Please design the upper lug for the rod end of a rake's angling cylinder. It stands on the rake's main tube, 50 mm square; datum is the centreline of the tube's top face. The upright 16 mm bolt is 56 mm behind the datum. The ball on it is 30 mm wide and floats 1 mm between this lug and a plate that lies level with the tube's top. The eye round the ball is 49 mm across and must be free to swing.

In normal work the cylinder pushes or pulls with up to 5.2 kN, within about 30° of square to the tube. If the row jams, it can reach 12.6 kN. The lug takes half. It is exposed to soil and rain. Volume: 300 a year.

The lug has to rise from the tube, pass over the eye and reach the bolt. One 8 mm S235 plate with a single bend does it, laser-cut, folded on the press brake and painted with the frame. A bend with a 10 mm inside radius replaces a weld at the corner.

The leg stands along the middle of the tube's top, with room for a weld on both sides. Its height of 39 mm is the ball's 30, the float of 1 and the plate's 8. The leg's face is 52 mm from the bolt, so the eye has 27 mm to spare. The 16.5 mm hole has 20 mm to the free end.

The leg is 80 mm wide. In normal work, with the whole load taken square to the leg, its foot sees 2.6 kN × 35 mm over 853 mm³, or 107 MPa. In a jam that becomes about 260 MPa, past yield at the surface though short of a full plastic hinge. I accept a slight set in that rare case.

CAD program (FreeCAD, mm):

```python
"""Cylinder lug."""

import math

import FreeCAD as App
import Part
from FreeCAD import Vector

HEAVY = 8
M16_HOLE = 16.5
LUG_NOSE, LUG_CORNER, LUG_BEND = 20, 10, 10  # from an M16 hole to the end of its lug; radii
BALL_PLAY = 1  # a ball floats between its lugs on the bolt's plain shank; the lock nut is only snug
RAM_LUG_W, RAM_LUG_BACK = 80, 60
RAM_BALL_W = 30
CYLINDER_LUG = (RAM_LUG_BACK, BALL_PLAY + RAM_BALL_W + HEAVY, RAM_LUG_W / 2, RAM_LUG_W / 2)


def bent_lug(back, height, left, right):
    """A bent plate: its top face is z = 0, its hole at the origin, its leg hangs at x = -back."""
    bend = LUG_BEND + HEAVY

    def point(x, z):
        return Vector(x, left, z)

    def bend_middle(radius):
        offset = radius * math.sqrt(0.5)
        return point(-back + bend - offset, -bend + offset)

    outer_leg, outer_top = point(-back, -bend), point(-back + bend, 0)
    inner_top, inner_leg = point(-back + bend, -HEAVY), point(-back + HEAVY, -bend)
    outline = Part.Wire(
        [
            Part.makeLine(point(-back, -height), outer_leg),
            Part.Arc(outer_leg, bend_middle(bend), outer_top).toShape(),
            Part.makeLine(outer_top, point(LUG_NOSE, 0)),
            Part.makeLine(point(LUG_NOSE, 0), point(LUG_NOSE, -HEAVY)),
            Part.makeLine(point(LUG_NOSE, -HEAVY), inner_top),
            Part.Arc(inner_top, bend_middle(LUG_BEND), inner_leg).toShape(),
            Part.makeLine(inner_leg, point(-back + HEAVY, -height)),
            Part.makeLine(point(-back + HEAVY, -height), point(-back, -height)),
        ]
    )
    plate = Part.Face(outline).extrude(Vector(0, -(left + right), 0))
    corners = [
        edge
        for edge in plate.Edges
        if edge.BoundBox.XMin > LUG_NOSE - 0.01 and edge.BoundBox.YLength < 0.01
    ]
    plate = plate.makeFillet(LUG_CORNER, corners)
    hole = Part.makeCylinder(M16_HOLE / 2, HEAVY + 2, Vector(0, 0, -HEAVY - 1))
    return plate.cut(hole)


result = bent_lug(*CYLINDER_LUG)
Part.show(result)
```
